A robot's shoulder ends its swing against a fixed steel tooth, and this piece cushions that contact.
- Tooth: 24 mm long radially, centred 120 mm from the axis, 13 mm high. It is 13.6 mm wide at mid-length; each flank widens outward at 8.5°. Corners R1.5.
- It stands on a flat foot, 30 mm radially by 60 mm. Screw recesses of 14 mm lie 21 mm to each side of the tooth's middle.
- The arm's underside passes 14 mm above the foot.
- At the end of the working range the moving tooth's flat face is still 8 mm from the steel flank, and must not touch yet.
- Slow contacts are normal. A rare full-speed run-on brings 470 J.
- It must be renewable without taking the post off. Dry, indoors; 400 a year.

A closed band round the tooth cushions both directions with one piece. I mould it in polyurethane rubber of 90 to 95 Shore A. The section is constant over its height, so it leaves a simple cavity without undercuts.

The flanks are about 5 mm thick. That leaves about 3 mm of free swing after the working range. The ends take no blow and are only 2 mm. The outside follows the tooth's 8.5° flare, so the moving tooth meets it flat.

The opening is 0.2 mm smaller than the tooth on every side. The sleeve is stretched on, grips without glue and pulls off upward. At 12 mm high it stays 1 mm below the tooth's top and 2 mm clear of the arm.

Five millimetres can't absorb 470 J. The sleeve softens ordinary contacts; after a full-speed run-on it is replaced. Nearly all of that energy passes through it into both steel teeth, their screws, the arm and the cast base under the post, so these are checked for cracks, bending and loose screws before the robot runs again.

The model, in FreeCAD:

```python
"""Post sleeve."""

import math
import FreeCAD as App
import Part
from FreeCAD import Vector

POST = dict(plate=(30, 60, 16), tooth=(24, 13.6, 13), holes=[(0, -21), (0, 21)], flare=8.5)  # fixed J1 stop; its flanks meet the arm's tooth flat
SLEEVE_WALL = (2, 5)
SLEEVE_H = 12
SLEEVE_STRETCH = 0.2
TOOTH_CORNER = 1.5


def tan(degrees):
    return math.tan(math.radians(degrees))


def tooth_block(tooth, height, flare=0, ends=0, flanks=0):
    """A block with a tooth's outline, which widens away from the joint; ends and flanks: what is added to it."""
    x, y = tooth[0] / 2 + ends, tooth[1] / 2 + flanks / math.cos(math.radians(flare))
    points = [Vector(a * x, b * (y + a * x * tan(flare)), 0) for a, b in ((1, -1), (1, 1), (-1, 1), (-1, -1))]
    block = Part.Face(Part.makePolygon(points + points[:1])).extrude(Vector(0, 0, height))
    corners = [e for e in block.Edges if e.BoundBox.ZLength > height / 2]
    return block.makeFillet(TOOTH_CORNER + ends, corners)


sleeve = tooth_block(POST["tooth"], SLEEVE_H, POST["flare"], *SLEEVE_WALL)
sleeve = sleeve.cut(tooth_block(POST["tooth"], SLEEVE_H, POST["flare"], -SLEEVE_STRETCH, -SLEEVE_STRETCH))

result = sleeve
Part.show(result)
```
